We need 60 a year of the case that carries a servo motor beside a robot's gearbox and encloses the belt between them. Measured from the cam's axis on the gearbox's side face, that face offers a round nose of Ø69, 4 high, four M8 threads at (±46, ±55), and an 8 mm pin at x = −72 that stands out 8. The cam's axis is adjusted by some tenths of a millimetre along x. The motor's axis is at x = 162: 155 square, pilot Ø130 × 3, four M10 screws on a 165 circle through a 12 mm flange, 13.5 kg, 33 N m at peak. The pulleys run from 24 to 58 off the face; the belt round the cam's reaches a radius of 73. Two M10 idler bolts stand at (76, ±51). The gearbox is clamped by faces at y = ±82, which must stay free. The hall is dusty.

Motor, cam and idlers must keep their distances, so one piece locates all of them: a tray milled from 6061 plate, from both sides, 323.5 × 162 × 62 mm. At 162 wide it stays 1 mm inside the gearbox's clamping faces.

The floor is 14 mm thick. The motor's screws reach 13 mm into it and end short of the belt, and the idler bolts' threads go right through. A Ø69 bore centres the case on the cam. The pin stands in a slot 12 long, which stops the case from turning but lets it follow the cam's adjustment.

The side walls are 5 mm and leave 3 mm beside the belt. The pocket's corners are cut off, so solid metal remains there for the lid's M6 threads and for the two outer motor screws, which go in from the other side. The motor's Ø130 bore runs right through the floor, so its pulley passes with it.

The model, in FreeCAD:

```python
"""Large belt case."""

import math
import FreeCAD as App
import Part
from FreeCAD import Vector

LEAD_IN = 0.5
DOWEL_SLIP = 0.02
PITCH = {3: 0.5, 4: 0.7, 5: 0.8, 6: 1, 8: 1.25, 10: 1.5, 12: 1.75, 16: 2}
CLEARANCE = {3: 3.4, 4: 4.5, 5: 5.5, 6: 6.6, 8: 9, 10: 11, 12: 13.5, 16: 17.5}
UP, DOWN = Vector(0, 0, 1), Vector(0, 0, -1)

# x runs from the cam to the motor, z away from the gearbox.
plug = (72, 1.5)  # thread, pitch
case_pilot = plug[0] - 2 * plug[1]  # the nose of the seal plug, which centres the case on the cam
idler_bolt = 10
span = 162
half = 81
tail = (83, 4)  # length behind the cam, chamfer
depth = 62
lid_screw = (6, 16, -64, 64)  # screw, length, x, y at the cam's end
frame = (155, 130, 165, 10)  # servo motor flange: square, pilot, hole circle, screw
idlers = (76, 51)  # their bolts, along and across
floor = 14
wall = 5
screws = (8, 46, 55)  # to the housing: screw, x, y
end_wall = 6
corner = round(frame[2] / 2 / math.sqrt(2), 2)
case_end = span + frame[0] / 2 + 1
CASE_DOWEL, CASE_SLOT = (8, 16, -72), 12  # it clocks a large case, in a slot that follows the cam's setting: diameter, length, x


def four(x, y):
    return [(sx * x, sy * y) for sx in (-1, 1) for sy in (-1, 1)]


def at_z(z, points):
    return [Vector(x, y, z) for x, y in points]


def tapped(mouths, out, m, depth):
    """depth is the full thread's; for a through hole, the wall's."""
    pitch = PITCH[m]
    d = round(m - pitch + 0.01, 1)
    tools = []
    for p in mouths:
        thread = Part.makeCylinder(m / 2, depth, p, -out)
        tools.append(thread.fuse(Part.makeCylinder(d / 2, depth + 3 * pitch, p, -out)))
    return tools


def passing(mouths, out, m, depth):
    return [Part.makeCylinder(CLEARANCE[m] / 2, depth, p, -out) for p in mouths]


def mirrored(points):
    """The points and their images below the x axis."""
    return points + [(x, -y) for x, y in reversed(points)]


def raise_from(points, z0, z1):
    corners = at_z(z0, points)
    face = Part.Face(Part.makePolygon(corners + corners[:1]))
    return face.extrude(Vector(0, 0, z1 - z0))


def pilot_bore(d, end, x=0):
    """A bore from z = 0 with a lead-in at its mouth."""
    r = d / 2
    profile = [(0, 0), (r + LEAD_IN, 0), (r, LEAD_IN), (r, end), (0, end), (0, 0)]
    face = Part.Face(Part.makePolygon([Vector(px, 0, pz) for px, pz in profile]))
    return face.revolve(Vector(0, 0, 0), UP, 360).translated(Vector(x, 0, 0))


def key_plan(width, length, x):
    r, c = width / 2, (length - width) / 2
    a, b = Vector(x - c, r, 0), Vector(x + c, r, 0)
    e, f = Vector(x + c, -r, 0), Vector(x - c, -r, 0)
    return Part.Face(Part.Wire([
        Part.LineSegment(a, b).toShape(),
        Part.Arc(b, Vector(x + length / 2, 0, 0), e).toShape(),
        Part.LineSegment(e, f).toShape(),
        Part.Arc(f, Vector(x - length / 2, 0, 0), a).toShape(),
    ]))


def case_plan():
    length, cut = tail
    return mirrored([(-length, half - cut), (cut - length, half), (case_end - 3, half), (case_end, half - 3)])


def case_room():
    back, side, end = wall - tail[0], half - wall, case_end - end_wall
    rear = -lid_screw[2] + lid_screw[3] - 2.2 * lid_screw[0]
    front = span + 2 * corner - 1.7 * frame[3] - 1
    points = mirrored([(back, rear + back), (side - rear, side), (front - side, side), (end, front - end)])
    room = raise_from(points, floor, depth)
    return room.makeFillet(8, [e for e in room.Edges if e.BoundBox.ZLength > 1])


def motor(way):
    return at_z(0, [(span + way * corner, y) for y in (-corner, corner)])


def make_large_belt_case():
    pin, pin_length, pin_x = CASE_DOWEL
    lid_points = [(x, way * y) for x, y in (lid_screw[2:], (span + corner, corner)) for way in (-1, 1)]
    idler_points = [(idlers[0], way * idlers[1]) for way in (-1, 1)]

    holes = passing(at_z(floor, four(*screws[1:])), UP, screws[0], floor)
    holes += tapped(motor(-1), DOWN, frame[3], floor)
    holes += tapped(motor(1), DOWN, frame[3], floor + 3)
    holes += tapped(at_z(depth, lid_points), UP, lid_screw[0], lid_screw[1] - 1)
    holes += tapped(at_z(0, idler_points), DOWN, idler_bolt, floor)

    case = raise_from(case_plan(), 0, depth)
    case = case.cut(case_room())
    case = case.cut(pilot_bore(frame[1], floor, span))  # the motor's pilot
    case = case.cut(pilot_bore(case_pilot, floor))
    slot = key_plan(pin + DOWEL_SLIP, CASE_SLOT, pin_x)
    case = case.cut(slot.extrude(Vector(0, 0, pin_length / 2 + 1)))
    for hole in holes:
        case = case.cut(hole)
    return case.removeSplitter()


result = make_large_belt_case()
Part.show(result)
```
